A drawer slides in a rack box's sheet housing, and this part carries it, guides it and stops it. Datum: x from mid-width, y back from the housing's mouth, z up from the underside.

The housing's inner faces are at x ±216, and its walls are 241 deep. The drawer is 429 wide and runs with its underside at z 1. Its upright sides, 1 mm thick, reach z 11. When shut, its front foot fills z 0 to 1 back to y 13 across 430 mm, and back to y 23 across the middle 340.

Two sprung hooks on the drawer, 3.5 wide at x ±207 and reaching z 14, must meet a stop face at y 13 and run free behind it. With the drawer fully out, the front edge carries 142 N down, and each drawer side pushes up with 48 N at y 80. Yearly need: 4,000.

Everything the drawer touches can come from one sheet, so I fold a channel in 1 mm DC01 whose laps turn in again as rails. It is laser cut, the rails are bent before the laps, and it is coated with the housing. The laps also give the spot welds a flat against the walls.

The laps stand 430 apart inside, which leaves 0.5 mm beside the drawer. The rails' undersides are at z 12, 1 mm above the drawer's sides. In the bend, where the sides actually run, 0.87 is left before powder.

Each rail is 5 wide, so its edge at x 211 clears the hook by 2.25. From y 2.5 to 13 it widens to 13 mm, and the step is the stop face.

The flat is cut back to y 13.8, and to 23.8 in the middle, so the drawer's foot drops in with 0.8 mm to spare. The laps run on beside it, so the rails still start at the mouth.

CAD program (OpenSCAD, mm):

```openscad
// Floor.

$fn = 96;

T = 1; // thickness and inside bend radius
BEND = 2 * T; // outside bend radius
RAIL_PLAY = 1;
GAP = 0.8;
WIDTH = 434;
DEPTH = 243;
HEIGHT = 43.6;
SLEEVE = DEPTH - BEND;
RAIL_W = 5; // the floor's laps guide the drawer, and turn in over its sides
RAIL_FRONT = 2.5;
STOP_W = 13; // each rail's wide front end is the stop for a catch
STOP_Y = 13;
PANEL_FOOT = 14;
FOOT_W = 340; // the foot's longer middle
FOOT_L = 24;
PAN_SIDE = 11;

side = WIDTH / 2 - T;
rail = PAN_SIDE + RAIL_PLAY + T;
rim = WIDTH / 2 - T - STOP_W;
length = SLEEVE - RAIL_FRONT;
eps = 0.01;

module rounded(size, r) {
    offset(r) offset(delta = -r) square(size, center = true);
}

// the bent sheet: a tube with round bends
module sheet() {
    translate([0, RAIL_FRONT + length, rail / 2])
        rotate([90, 0, 0])
            linear_extrude(length)
                difference() {
                    rounded([2 * side, rail], BEND);
                    rounded([2 * (side - T), rail - 2 * T], T);
                }
}

// room for the panel's foot; the laps run on beside it
module foot() {
    translate([0, GAP - T, -eps])
        linear_extrude(BEND + T / 2 + eps) {
            rounded([FOOT_W + 4 * GAP, 2 * FOOT_L], BEND);
            square([WIDTH, 2 * PANEL_FOOT], center = true);
        }
}

difference() {
    sheet();

    // open at the top between the rails
    translate([-rim, 0, PAN_SIDE])
        cube([2 * rim, DEPTH, HEIGHT]);

    // the rails are narrow behind the stops
    translate([-(WIDTH / 2 - T - RAIL_W), STOP_Y, PAN_SIDE])
        cube([WIDTH - 2 * (T + RAIL_W), DEPTH, HEIGHT]);

    foot();
}
```
